- Job: stiffen the front seat stand of a four-seat electric cart fore and aft, one on each side.
- Neighbours: two level steel bars, 25 mm square, run across the cart with their axes 285 mm apart. Under each bar, 387.5 mm from the cart's centreline, stands a 25 mm square leg, 301 mm tall and welded at its foot.
- Load: two riders of 80 kg, stopped at 0.33 g, push the bench forward with about 520 N, shared by both sides.
- Room: a plastic deck lies on the bars' top faces. The battery is lifted out between the bars, through an opening that reaches 360 mm from the centreline; the deck's rounded edge starts at 424 mm.
- Outdoors, rain and washing.
- 600 a year.

The tie turns two separate legs into a portal, so it belongs directly over them. Each side takes 260 N, 130 N a leg. With both ends held, a leg's end sees 130 × 301 / 2 = 20 N m, and the tie must pass that on.

I saw it from the same S355 box as the legs, 25 × 25 × 2. Its section modulus is about 1,230 mm³, so 20 N m gives 16 MPa. A lighter section would do, but this one meets the bars flush at top and bottom, which keeps the deck's seat flat and gives weldable edges all round.

The length is the clear gap, 285 − 25 = 260 mm, with square cuts. Welding closes both ends, so a 4 mm hole in the middle of the lower wall lets air out when the welded stand is powder-coated in the oven, and water out afterwards.

The part in OpenSCAD (millimetres):

```openscad
// Seat tie. The origin is the middle of the tie; x runs fore and aft in the cart, and z points up.

$fn = 96;

BENCH_BARS = [-370, -85];
SQUARE = [25, 25, 2, 3];  // width, height, wall, corner radius
PILOT = 4;

function span(pair) = pair[1] - pair[0];

length = span(BENCH_BARS) - SQUARE[0];

w = SQUARE[0];
h = SQUARE[1];
wall = SQUARE[2];
r = SQUARE[3];
eps = 1;

module rounded_rectangle(w, h, r) {
    offset(r = r)
        square([w - 2 * r, h - 2 * r], center = true);
}

module tube() {
    rotate([90, 0, 90])
        difference() {
            linear_extrude(height = length, center = true)
                rounded_rectangle(w, h, r);
            linear_extrude(height = length + 2 * eps, center = true)
                rounded_rectangle(w - 2 * wall, h - 2 * wall, r - wall);
        }
}

// Small hole in the lower wall of the box section; it vents and drains the tie.
module pilot() {
    translate([0, 0, -h / 2])
        cylinder(d = PILOT, h = 8, center = true);
}

difference() {
    tube();
    pilot();
}
```
